- Leads cooling air into the fan of a 3.4 kW drill motor, and keeps fingers off the blades. Heights are from the motor housing's foot, in mm.
- Housing: bore 96, up to z 13, then a shoulder to 94. Four slots in its wall, up to z 10, let the air out.
- Gear cover below: flat round spigot, 95.95 across, top at z 2.
- Fan: 84 across, blades from z 4. Their upper edge rises from z 10 at the rim to z 14.8 at a diameter of 60. Air comes from above.
- Motor windings start at z 25.
- Air: 15 l/s. No opening between the slots and the blades may pass a 4 mm rod.
- Warm, damp air; the part must not feed a fire.
- 1,200 a year.

Air that slips back over the blades cools nothing, so a cone follows their upper edge about 1.2 mm away and ends in a 60 mm eye. Less the fan's 22 mm hub, the eye has 2,450 mm² and passes 15 l/s at about 6 m/s.

The guard is part of the same piece. Under the rim stand 52 bars, 2.2 mm wide at the root, on a ring outside the fan. The gaps between them stay below 4 mm, and the bars clear the blades by 3 mm.

The bars are also the feet. They rest on the gear cover's spigot at z 2, and the rim, 95.7 mm across, meets the housing's shoulder at z 13. Closing the motor holds the baffle without screws.

Injection moulding makes cone and bars in one shot. The tool parts under the rim, and the bars have draft to draw out downward. Glass-filled PA6 of V0 grade stays stiff when warm and puts itself out.

The model, in CadQuery:

```python
"""Air baffle."""

import cadquery as cq

DRAFT = 1.5
SPIGOT = 2
BAFFLE_D, BAFFLE_TOP, EYE, BARS = 96, 13, (60, 16), 52  # the baffle leads the air into the fan's eye, and its bars guard the slots
FAN_D = 84
AIR_SLOT = (27, 10)

rim, under = BAFFLE_D - 0.3, AIR_SLOT[1]

# The ring, with the cone that leads up to the eye
ring = (
    cq.Workplane("XZ")
    .polyline([
        ((FAN_D + 6) / 2, under),
        (rim / 2, under),
        (rim / 2, BAFFLE_TOP),
        ((rim - 9) / 2, BAFFLE_TOP),
        (EYE[0] / 2, EYE[1] + 2.5),
        (EYE[0] / 2, EYE[1]),
    ])
    .close()
    .revolve(360, (0, 0, 0), (0, 1, 0))
)

# It stands on its bars, on the gear cover's spigot
u0, u1 = FAN_D / 2 + 3.1, rim / 2 - 0.1
bar = (
    cq.Workplane(cq.Plane(origin=(0, 0, under), xDir=(1, 0, 0), normal=(0, 0, -1)))
    .center((u0 + u1) / 2, 0)
    .rect(u1 - u0, 2.2)
    .extrude(under - SPIGOT, taper=DRAFT)
    .edges("<<Z[1]")  # the four drafted corners
    .fillet(0.5)
)
bars = (
    cq.Workplane("XY")
    .polarArray(0, 0, 360, BARS)
    .eachpoint(lambda loc: bar.val().moved(loc))
)

result = ring.union(bars)
```
